On top of a robot's connector box sit the battery and the small board that keep its encoders' counts. They need a cover that fitters can remove to change the battery.

Datum: the middle between the four M5 threads in the box's machined top, y across the box.
- Battery: 88 by 40 mm and 22 high, centred on y −68
- Board: 70 by 50 mm on 10 mm posts, centred on y 10
- Cables rise from a hole at y 78 and arch to 45 mm above the top
- M5 threads, 11 mm deep, at x ±52, y ±109

The top has room for a cover 132 by 254 mm. The joint will be bedded on liquid sealant to reach IP54. Expect knocks from tools and trolleys. Yearly need: 400.

A cast box gives a stiff rim for the sealant and solid corners for the screws in one piece. At 400 a year a sand pattern is enough, and A356 keeps the cover light to lift off.

It measures 130 by 244 mm and 72 high, with walls and roof of 5 mm. Inside, 67 mm of height clears the cables' arch by 22. The walls draft by 1.5° inside and out, so they stay even.

The corners are left solid, about 25 by 26 mm, as pillars for long M5 screws. These clamp straight down onto the box, and their heads sink into 12 mm counterbores, 10 deep, out of the way of knocks. The price is thick metal beside thin walls: each pillar freezes late and needs feeding or a chill. Only the rim is faced; then the holes are drilled and the cover painted.

CAD program (build123d, mm):

```python
"""Battery cover."""

import math
from build123d import *

X, Y, Z = Vector(1, 0, 0), Vector(0, 1, 0), Vector(0, 0, 1)


def seat(origin, way, across=None):
    """A place on a face: its z points out of the metal."""
    return Plane(origin, (Y if abs(way.X) > 0.9 else X) if across is None else across, way)


def spots(place, *points):
    return [Plane(place.from_local_coords((u, v, 0)), place.x_dir, place.z_dir) for u, v in points]


def grid(place, wide, high):
    return spots(place, *sorted({(i * wide / 2, j * high / 2) for i in (-1, 1) for j in (-1, 1)}))


def several(places):
    return places if isinstance(places, list) else [places]


STOCK, DRAFT, LEAD_IN = 3, 1.5, 0.8
CLEARANCE = {3: 3.4, 4: 4.5, 5: 5.5, 6: 6.6, 8: 9, 10: 11, 12: 13.5, 16: 17.5, 20: 22}
BATTERY_LID = (130, 244, 72)
BATTERY_LID_SCREWS = (104, 218)


def rounded(corners):
    """A face from corners (u, v) or (u, v, radius)."""
    points, joints = [Vector(*c[:2]) for c in corners], []
    for k, (corner, here) in enumerate(zip(corners, points)):
        radius = corner[2] if len(corner) > 2 else 0
        a, b = (points[k - 1] - here).normalized(), (points[(k + 1) % len(points)] - here).normalized()
        half = math.radians(a.get_angle(b)) / 2
        leg = radius / math.tan(half)
        joints.append([here + a * leg, here + (a + b).normalized() * (radius / math.sin(half) - radius), here + b * leg] if radius else [here])
    edges = []
    for joint, following in zip(joints, joints[1:] + joints[:1]):
        edges += [Edge.make_three_point_arc(*joint)] if len(joint) > 1 else []
        edges += [Edge.make_line(joint[-1], following[0])] if (joint[-1] - following[0]).length > 1e-6 else []
    shape = Face(Wire(edges))
    return shape if shape.normal_at().Z > 0 else rounded(corners[::-1])


def oblong(u0, u1, v0, v1, radius=0):
    return [(u0, v0, radius), (u1, v0, radius), (u1, v1, radius), (u0, v1, radius)]


def centred(wide, high, radius=0):
    return oblong(-wide / 2, wide / 2, -high / 2, high / 2, radius)


def both_sides(half):
    """An outline and its mirror image about the u axis."""
    return half + [(c[0], -c[1], *c[2:]) for c in half[::-1]]


def block(place, corners, up, down=0, edge=0, under=0, draft=DRAFT):
    """An outline drawn up and down from its parting plane with draft, and the far edges rounded."""
    halves = []
    for height, radius in ((up, edge), (down, under))[:2 if down else 1]:
        with BuildPart() as half:
            extrude(rounded(corners), height, taper=draft)
            if radius:
                fillet(half.faces().sort_by(Axis.Z)[-1].edges(), radius)
        halves.append(half.solid())
    return (halves[0].fuse(halves[1].mirror(Plane.XY)) if down else halves[0]).moved(place.location)


def prism(place, corners, height, edge=0):
    return block(place, corners, height, edge=edge, draft=0)


def rods(places, d, z0, z1):
    return [Solid.make_cylinder(d / 2, z1 - z0, p.offset(z0)) for p in several(places)]


def remove(solids):
    add(solids, mode=Mode.SUBTRACT)


def note(part, kind, **sizes):
    vars(part).setdefault("features", []).append(dict(kind=kind, **sizes))


def cut(part, solids):
    vars(part).setdefault("cuts", []).extend(several(solids))


def machined(part):
    """Makes all the cuts so far in one go."""
    if "cuts" in vars(part):
        remove(vars(part).pop("cuts"))


def finished(part):
    machined(part)
    piece = part.part
    piece.features = vars(part).get("features", [])
    return piece


def casting(part, form, core=None):
    add(form)
    if core:
        remove(core)
    note(part, "casting", form=form, core=core, blank=part.part)


def face(part, place, wide, high=None):
    """Takes the stock off an open face, round or oblong."""
    cut(part, prism(place, centred(wide, high), STOCK + 2) if high else rods(place, wide, 0, STOCK + 2))
    note(part, "face", places=[place], wide=wide, high=high)


def bore(part, places, d, depth=0, fit=False, rise=STOCK + 2, lead_in=LEAD_IN):
    """A bore, counterbore or spot face; a fit has a lead-in."""
    cut(part, rods(places, d, -depth, rise))
    if fit and lead_in:
        cut(part, [Solid.make_cone(d / 2 - 1, d / 2 + lead_in, lead_in + 1, p.offset(-lead_in - 1)) for p in several(places)])
    note(part, "bore", places=several(places), d=d, depth=depth, fit=fit, rise=rise, lead_in=lead_in)


def drilled(part, places, d, depth, through=True, ream=False):
    cut(part, rods(places, d, -depth, 0.5))
    note(part, "hole", places=several(places), d=d, depth=depth, through=through, ream=ream, tap=None)


def make_battery_cover():
    long, wide, high = BATTERY_LID
    bottom, screws = Plane.XY.offset(-STOCK), grid(Plane.XY.offset(high - 10), *BATTERY_LID_SCREWS)
    with BuildPart() as form:
        add(block(bottom, centred(long, wide, 9), high + STOCK, edge=4))
        remove(block(bottom, both_sides([(60, 96, 6), (40, 96, 6), (40, 117, 6), (-40, 117, 6), (-40, 96, 6), (-60, 96, 6)]), high + STOCK - 5, edge=3))
    with BuildPart() as p:
        casting(p, form.part)
        face(p, seat((0, 0, 0), -Z), long + 4, wide + 4)
        bore(p, screws, 12, rise=11)
        drilled(p, screws, CLEARANCE[5], high - 10)
        return finished(p)


result = make_battery_cover()
```
